This piece is the last wheel and the output shaft of a servo in one. Datum: its inner end z = 0, +z outward; mm.

- A PBT pinion, 10 teeth, module 0.56, shift +0.4, tip 7.1, turns 11.15 away, z 1.15 to 6.1. Ratio 2.9. Above z 6.1 that gear widens to 15.5. The housing leaves 17.8 across.
- Bearings: 5 x 8 x 2.5 from z 0, on a fixed boss inside this piece; 6 x 10 x 2.5 from z 8.9, in the cover.
- A sensor shaft, 3.0 with a flat to 2.2, enters from below to z 5.7 and must turn without play. At mid travel its flat faces straight away from the pinion.
- Stop faces wait 97° either side of mid travel, for a 2.4 wide stop that points straight away from the pinion at mid travel, from radius 5.2 outward and z 6.1 to 8.9.
- The arm uses a 25-tooth spline, 5.9 over teeth, z 12.3 to 15.5, and a 2.6 thread-forming screw entering 7.1.

It carries 0.69 N m, and a pushrod pulls sideways with up to 92 N at z 17. We need 50,000 a year.

Wheel, stop lug, journal and spline share one torque path, so I mould them as one piece in glass-filled nylon, unlike the PBT pinion.

The wheel has 29 teeth, 4.55 mm wide, which leaves 0.4 mm below the neighbour's wide part. The tangential force is 0.69 / 0.00812 = 85 N. The rim is cored out round the hub, leaving a 1.6 mm web, so that no section is thick behind the teeth.

The lower bearing's outer ring is pressed into the hub between eight crush ribs. The upper one slips on a 5.99 mm journal, with 0.1 mm of end play. Two small ribs on the socket's flat take up the sensor's play.

The lug is 2.4 mm wide and reaches 7.2 mm. At the spline's root, 5.4 mm with a 2.25 mm pilot, torsion gives about 23 MPa, and 92 N on a 4.7 mm lever adds about 29 in bending.

CAD program (build123d, mm):

```python
"""Output gear. z = 0 is the end of its hub."""

import math
from build123d import *

DRAFT = 0.5
ROOT_BLEND = 0.3
CRUSH_D = 0.8
CRUSH_TIGHT = 0.04
STAGE_4 = (0.56, 10, 29, 0.4, 0.04, 7.1, 17.3, 15.56, 0.1)
PRESSURE_ANGLE, THINNING = 20, 0.03  # a pinion's teeth are so many modules thin; its wheel gives the rest of the backlash
END_PLAY, OUTPUT_PLAY = 0.1, 0.1  # at each end of a stack of loose gears; in all on the output
FACE_GAP = 0.4  # between wheels that overlap; 0.2 is left when both use up their end play
GEAR_1_AT, GEAR_1_FACE = -0.55, 0.8
GEAR_2_AT, GEAR_2_FACE = GEAR_1_AT + GEAR_1_FACE + FACE_GAP + END_PLAY, 1.1
GEAR_3_AT, GEAR_3_FACE, GEAR_TOP = GEAR_2_AT + GEAR_2_FACE + FACE_GAP, 2.5, 9.7
GEAR_3_L = GEAR_TOP - GEAR_3_AT
SLIP_FIT = 0.01
UPPER_BEARING, UPPER_AT = (6, 10, 2.5), 10.0  # MR106
LOWER_BEARING, LOWER_AT = (5, 8, 2.5), 1.1  # MR85ZZ
SEAT_PLAY, SEAT_TIGHT, SEAT_RIBS, RING_RELIEF = 0.06, 0.05, 8, 0.2
OUTPUT_AT, OUTPUT_FACE, OUTPUT_HUB_D = GEAR_3_AT, GEAR_3_L - GEAR_3_FACE - FACE_GAP, 10.2
OUTPUT_RIM_D, OUTPUT_WEB = 12.4, 1.6
SHOULDER_D = 6.4
LUG_W, LUG_R, LUG_H = 2.4, 7.2, 2.4
SPLINE_TEETH, SPLINE_D, SPLINE_ROOT = 25, 5.9, 5.4  # standard 25T servo spline
SPLINE_AT, SHAFT_END = 13.4, 16.6
PILOT_D, PILOT_DEPTH, SOCKET_DEPTH = 2.2, 7.7, 3.2
SOCKET_RIB_PITCH = 1.5  # two crush ribs on the socket's flat keep the sensor free of play
POT_SHAFT_D = 3.0
POT_FLAT = 2.2


def polar(radius, degrees):
    return radius * math.cos(math.radians(degrees)), radius * math.sin(math.radians(degrees))


def level(z):
    return Plane.XY.offset(z)


def disc(diameter, z, x=0.0, y=0.0):
    with BuildSketch(level(z)) as sketch:
        with Locations((x, y)):
            Circle(diameter / 2)
    return sketch.sketch


def root_of(builder, diameter, z):
    """The circle where a round boss or pocket meets the face at z."""
    circles = builder.edges().filter_by(GeomType.CIRCLE).filter_by_position(Axis.Z, z - 0.01, z + 0.01)
    return circles.filter_by(lambda edge: edge.is_closed and abs(2 * edge.radius - diameter) < 0.3)


def involute_teeth(module, teeth, shift, thinning, tip, foot, first, z):
    """A spur gear's outline, with a tooth at the angle first: involute from the diameter foot to the tip, and fully rounded roots."""
    alpha = math.radians(PRESSURE_ANGLE)
    base = module * teeth / 2 * math.cos(alpha)
    on_base = (math.pi / 2 + 2 * shift * math.tan(alpha) - thinning) / teeth + math.tan(alpha) - alpha
    start, end = (math.sqrt(max(d / 2 / base, 1) ** 2 - 1) for d in (foot, tip))
    rolls = [start + (end - start) * share for share in (0, 0.4, 0.6, 0.8, 1)]
    flank = [(base * math.hypot(1, roll), math.degrees(on_base - roll + math.atan(roll))) for roll in rolls]
    pitch, slope = 360 / teeth, math.atan(start)
    gap = math.radians(pitch / 2 - flank[0][1])
    root = flank[0][0] * (math.cos(slope) - math.sin(gap)) / math.cos(slope + gap)
    with BuildSketch(level(z)) as sketch:
        with BuildLine():
            for k in range(teeth):
                at = first + k * pitch
                rise = [polar(r, at - a) for r, a in flank]
                fall = [polar(r, at + a) for r, a in flank]
                Spline(*rise)
                Line(rise[-1], fall[-1])
                Spline(*fall)
                ThreePointArc(fall[0], polar(root, at + pitch / 2), polar(flank[0][0], at + pitch - flank[0][1]))
        make_face()
    return sketch.sketch


def wheel_teeth(stage, z):
    module, _, teeth, _, shift, _, tip, foot, backlash = stage
    return involute_teeth(module, teeth, shift, backlash - THINNING, tip, foot, 180 / teeth - 90, z)


def spline_teeth(z, tight=0.0, first=90):
    pitch = 360 / SPLINE_TEETH
    flanks = ((SPLINE_ROOT, -0.4), (SPLINE_D, -0.1), (SPLINE_D, 0.1), (SPLINE_ROOT, 0.4))
    with BuildSketch(level(z)) as sketch:
        Polygon(*[polar(d / 2 - tight, first + (k + at) * pitch) for k in range(SPLINE_TEETH) for d, at in flanks], align=None)
    return sketch.sketch


def flatted(diameter, across, z):
    with BuildSketch(level(z)) as sketch:
        Circle(diameter / 2)
        with Locations((0, across - diameter / 2)):
            Rectangle(diameter, diameter, align=(Align.CENTER, Align.MIN), mode=Mode.SUBTRACT)
    return sketch.sketch


def bearing_seat(outside, z, y=0.0):
    """The seat of an outer ring, with its crush ribs."""
    with BuildSketch(level(z)) as sketch:
        with Locations((0, y)):
            Circle((outside + SEAT_PLAY) / 2)
            with PolarLocations((outside - SEAT_TIGHT + CRUSH_D) / 2, SEAT_RIBS, 180 / SEAT_RIBS):
                Circle(CRUSH_D / 2, mode=Mode.SUBTRACT)
    return sketch.sketch


teeth, back, journal, spline, end = (h - LOWER_AT for h in (OUTPUT_AT, OUTPUT_AT + OUTPUT_FACE, UPPER_AT - OUTPUT_PLAY, SPLINE_AT, SHAFT_END))
_, outside, width = LOWER_BEARING
with BuildPart() as gear:
    # Toothed rim, cored out round the hub
    extrude(wheel_teeth(STAGE_4, teeth), OUTPUT_FACE)
    extrude(disc(OUTPUT_RIM_D, teeth), OUTPUT_FACE - OUTPUT_WEB, taper=1, mode=Mode.SUBTRACT)
    extrude(disc(OUTPUT_HUB_D, back - OUTPUT_WEB), OUTPUT_WEB - back, taper=1)
    fillet(root_of(gear, OUTPUT_RIM_D, back - OUTPUT_WEB) + root_of(gear, OUTPUT_HUB_D, back - OUTPUT_WEB), ROOT_BLEND)
    # Shoulder, stop lug, journal and spline
    extrude(disc(SHOULDER_D, back), journal - back)
    fillet(root_of(gear, SHOULDER_D, back), ROOT_BLEND)
    with Locations((0, 0, back)):
        Box(LUG_W, LUG_R, LUG_H, align=(Align.CENTER, Align.MIN, Align.MIN))
    extrude(disc(UPPER_BEARING[0] - SLIP_FIT, journal), spline - journal - 0.6)
    extrude(disc(UPPER_BEARING[0] - SLIP_FIT, spline - 0.6), 0.6, taper=2)
    splined = extrude(spline_teeth(spline), end - spline, mode=Mode.PRIVATE)
    add(splined & extrude(disc(SPLINE_ROOT - 0.1, end), spline - end, taper=-45, mode=Mode.PRIVATE))
    # Seat of the lower bearing, socket for the sensor shaft, pilot for the horn screw
    extrude(bearing_seat(outside, 0), width, mode=Mode.SUBTRACT)
    extrude(disc(outside + 0.3, 0), 0.4, taper=30, mode=Mode.SUBTRACT)
    extrude(disc(outside - 1.0, width), RING_RELIEF, mode=Mode.SUBTRACT)
    with BuildSketch(level(width + RING_RELIEF)):
        add(flatted(POT_SHAFT_D + 0.04, POT_FLAT + 0.14, 0))
        with Locations((0, POT_FLAT - POT_SHAFT_D / 2 - CRUSH_TIGHT + CRUSH_D / 2)):
            with GridLocations(SOCKET_RIB_PITCH, 0, 2, 1):
                Circle(CRUSH_D / 2, mode=Mode.SUBTRACT)
    extrude(amount=SOCKET_DEPTH, mode=Mode.SUBTRACT)
    extrude(disc(PILOT_D + 0.05, end), -PILOT_DEPTH, taper=DRAFT, mode=Mode.SUBTRACT)

result = gear.part
```
